Small rubber-tyred wheels run inside the tracks of a field tractor. This is the hub between tyre and bearing; 240 are needed a year.

Datum: the middle of the bearing, which is also the tyre's.
1. The bearing is a sealed 6204: 20 × 47 × 14 mm. Its inner ring stands still and the hub turns. It must be replaceable from the outer side.
2. The tyre is 125 mm in diameter and 36 mm wide, of natural rubber at least 15 mm thick, vulcanised directly on the hub.
3. A fixed 32 mm boss reaches to 10 mm from the datum on the inner side, then narrows to 28 mm at the bearing.
4. The belt loads an idler wheel with 1.7 kN radially. In spot turns, its guide lugs push a wheel sideways with about 500 N.
5. Mud, water and grit all day.

The hub is round and needs an accurate seat, so it is turned from S235 bar. Rim and seat are cut in one chucking, which keeps the tyre true to the bearing.

The load turns relative to the outer ring, so that ring needs a press fit: the seat is 46.98 mm, N7. A 3 mm shoulder with a 41 mm bore holds the ring on the inner side and clears the fixed boss. A circlip groove holds it on the outer side, so the bearing comes out that way. The shoulder sees about 1 MPa from 500 N.

The rim is 85 mm across and leaves 20 mm of rubber. A ridge 2 mm high round its middle keys the tyre against side push. Both faces are dished to save weight, leaving a rim 5 mm thick, and six 8 mm holes pass through the web.

Yellow zinc protects the hub, but the rim stays bare for the rubber's bond. The seat is plugged during plating and stays bare too: 8 µm of zinc would narrow it by 16 µm, and N7 allows only 25 µm in all. It is greased when the bearing goes in.

The part in OpenSCAD (millimetres):

```openscad
// Wheel hub. About the middle of its bearing; +z is outward.

$fn = 180;

eps = 0.01;

EDGE = 0.5;
WHEEL_WIDTH = 36;
RIM_D = 85;
BEAD = [2, 6];  // height and width of the rim's ridge, on which the tyre is vulcanised
WHEEL_BEARING = [20, 47, 14, 28.6];  // 6204: bore, outside, width, inner ring
WHEEL_SEAT = 46.98;  // N7
DISH_D = 75;
WEB = [-10, 12];
WHEEL_BORE = 41;
WEB_HOLES = [6, 61, 8];  // count, pitch circle, diameter
CIRCLIP = [49.5, 1.75, 1.85];  // DIN 472 for a 47 bore: groove, ring thickness, groove width

half = WHEEL_WIDTH / 2;
seat = WHEEL_BEARING[2] / 2;

// A round step between two heights.
module disc(d, low, high) {
    translate([0, 0, low])
        cylinder(d = d, h = high - low);
}

// A turned piece, from [diameter, z].
module turned(points) {
    rotate_extrude()
        polygon([for (p = points) [p[0] / 2, p[1]]]);
}

function bead(d) = [
    [d, -BEAD[1] / 2 - BEAD[0]],
    [d + 2 * BEAD[0], -BEAD[1] / 2],
    [d + 2 * BEAD[0], BEAD[1] / 2],
    [d, BEAD[1] / 2 + BEAD[0]]
];

wheel_rim = concat(
    [[RIM_D - 2, -half], [RIM_D, 1 - half]],
    bead(RIM_D),
    [[RIM_D, half - 1], [RIM_D - 2, half]]
);

// The dished outer face, from the rim to the bore.
outer = [
    [DISH_D + 4, half],
    [DISH_D, half - 2],
    [DISH_D, WEB[1]],
    [WHEEL_SEAT + 1, WEB[1]],
    [WHEEL_SEAT, WEB[1] - EDGE],
    [WHEEL_SEAT, -seat],
    [WHEEL_BORE, -seat],
    [WHEEL_BORE, WEB[0]]
];

// The dished inner face, from the web back to the rim.
inner = [
    [DISH_D, WEB[0]],
    [DISH_D, 2 - half],
    [DISH_D + 4, -half]
];

difference() {
    turned(concat(wheel_rim, outer, inner));

    disc(CIRCLIP[0], seat, seat + CIRCLIP[2]);

    for (k = [0 : WEB_HOLES[0] - 1])
        rotate([0, 0, 360 * k / WEB_HOLES[0]])
            translate([WEB_HOLES[1] / 2, 0, 0])
                disc(WEB_HOLES[2], WEB[0] - eps, WEB[1] + eps);
}
```
